Up to 400 W of heat from motor, bearing and electronics collects in the aluminium base of a vacuum pump. Design the water tube that carries it away: 100 l/h, up to 35 °C, 6 bar.

The tube starts and ends in a brass block. Its two sockets are 8.1 mm wide and 7 deep, 44 mm either side of the pump's axis and 9 mm above the floor. Their mouths lie 32.5 mm in front of the axis and face the back.

Between them the tube must go round the bearing's oil well, which is centred on the axis. Stay outside the well cover's recess, 74.4 mm across, and inside the four M8 holes on 140 × 90 mm. The base gets a groove that follows your tube, open from below, and the tube is bedded there in heat-conducting epoxy. The water must not meet aluminium. Quantity: 1,500 a year.

I use copper tube, 8 mm outside and 6 inside. It conducts heat well, solders into the brass block and keeps the water away from the aluminium.

The shape is a plain U. The sockets lie 88 mm apart, so one half-circle of 44 mm radius about the pump's axis joins two straight legs of 39.5 mm, the last 7 mm of each in its socket. One bend is all the tube needs, and at 5.5 times the diameter it is an easy one. The inside of the bend passes the cover's recess at 2.8 mm.

The half-circle surrounds the back of the oil well and the legs pass its sides, so heat from the bearing has a short way to the water.

At 100 l/h the water runs at 27.8 cm³/s / 0.283 cm² = 0.98 m/s. That is turbulent (0.98 × 0.006 / 0.73e-6 = 8,000), which helps it take up heat. The 1 mm wall bears only 0.6 × 3 / 1 = 1.8 MPa from 6 bar.

CAD program (CadQuery, mm):

```python
"""Cooling tube. The origin lies on the pump's axis, 9 mm above the floor; +Y is the back."""

import cadquery as cq

RECESS_Y = -56.5
COOLER_W = 24
TUBE_D = 8
TUBE_BORE = 6
TUBE_R = 44
TUBE_SOCKET = 7
TUBE_LEG = TUBE_SOCKET - RECESS_Y - COOLER_W


def tube_path():
    return (
        cq.Workplane("XY")
        .moveTo(TUBE_R, -TUBE_LEG)
        .lineTo(TUBE_R, 0)
        .threePointArc((0, TUBE_R), (-TUBE_R, 0))
        .lineTo(-TUBE_R, -TUBE_LEG)
        .wire()
    )


tube = (
    cq.Workplane("XZ", origin=(TUBE_R, -TUBE_LEG, 0))
    .circle(TUBE_D / 2)
    .circle(TUBE_BORE / 2)
    .sweep(tube_path())
)

result = tube
```
